Three power leads of 2.4 mm and one sensor lead of 1.4 mm leave a motor winding through a slot in a cast aluminium wall, and must not chafe on its edges when the motor vibrates. The slot has round ends and measures 40 x 12 mm at the rear face. The wall is 4 mm thick, and the slot narrows by about 0.3 mm a side towards the front face, where the winding is. The power leads spread over 30.4 mm of the slot's length. The part is fitted by hand from the rear before the leads are drawn through, and must stay in place without tools or glue. The winding can reach 145 °C; 5,000 are needed a year.

Heat and fitting by hand both point to silicone, pressed in a shut mould. The sleeve lines the slot with a 1 mm wall and 0.3 mm of play at the rear, which leaves a 37.4 x 9.4 mm way, enough for the 30.4 mm spread of leads. A flange 1 mm thick stands 1.5 mm beyond the slot on the rear face and stops the part from being pulled through.

At the front a bead springs out behind the wall. It is 0.4 mm larger a side than the slot's rear size, and the slot is 0.3 mm smaller there, so it catches by about 0.7 mm. The bead tapers at 30° over 1.5 mm, so a thumb can push it in.

The part in CadQuery (millimetres):

```python
"""Window grommet."""

import cadquery as cq

STOCK = 0.5  # machining stock on the castings
GROMMET_WALL, GROMMET_FLANGE, GROMMET_BEAD, GROMMET_PLAY = 1, 1.5, 0.4, 0.3
REAR_WEB = 3.5
WINDOW = (40, 12)


def grown(plane, by):
    length, width = WINDOW
    return cq.Workplane(plane).slot2D(length + 2 * by, width + 2 * by)


depth = REAR_WEB + STOCK
rear = cq.Plane(origin=(0, 0, -depth), xDir=(1, 0, 0), normal=(0, 0, -1))

flange = grown("XY", GROMMET_FLANGE).extrude(GROMMET_WALL)
sleeve = grown("XY", -GROMMET_PLAY).extrude(-depth)
bead = grown(rear, GROMMET_BEAD).extrude(GROMMET_FLANGE, taper=30)
opening = grown("XY", -GROMMET_PLAY - GROMMET_WALL).extrude(2 * depth, both=True)

liner = flange.union(sleeve).union(bead).cut(opening)

result = liner
```
